The wheel axle of a portable launcher is a 50.8 mm square aluminium tube, 580 mm long. A round tube of 12.7 mm runs parallel to it, and a plate near each end has to join the two. All of it is welded.

Seen from the end, with the axle's centre as datum, the round tube's centre lies 26 mm behind and 56 mm above. Along the axle, counted from its middle, the plate has from 277 to 300 mm: bolt heads end at the first figure and the tyre begins at the second.

The small tube sees only hand loads, say 100 N at its middle. The launcher stands outdoors in mud and rain. Two plates for each launcher make 48 a year.

Half of the 100 N reaches each plate, so welding decides the thickness and strength doesn't. Plate of 4.76 mm in 6061 takes a fillet weld without burning through, welds to the aluminium tubes and doesn't rust.

The plate slips over the axle's end through a square window of 51.1 mm, which leaves 0.15 mm a side. It can't turn before it is welded, and the hole for the round tube, 13.1 mm, is at once in the right place. One laser cut sets both, so the tubes come out parallel without a jig.

Round the axle the frame is about 9 mm wide, enough for a weld on the face. From there the outline narrows to the small tube, with more than 6 mm of metal round its hole. The corners have a 6 mm radius, because hands and straps pass here.

Being flat, the plate fits easily between bolt heads and tyre.

CAD program (CadQuery, mm):

```python
"""Stay plate."""

import cadquery as cq

AXLE = 50.8
STAY_D = 12.7
STAY_AT = (-26, 56)
STAY_PLATE_T = 4.76


def make_stay_plate():
    half, (x, z) = AXLE / 2 + 9, STAY_AT
    return (
        cq.Workplane("XY")
        .polyline([(-half, -half), (half, -half), (half, half), (x + 6, z + 14), (x - 14, z + 12)])
        .close()
        .extrude(STAY_PLATE_T / 2, both=True)
        .edges("|Z")
        .fillet(6)
        .faces(">Z")
        .workplane(origin=(0, 0, 0))
        .rect(AXLE + 0.3, AXLE + 0.3)
        .cutThruAll()
        .pushPoints([STAY_AT])
        .hole(STAY_D + 0.4)
    )


result = make_stay_plate()
```
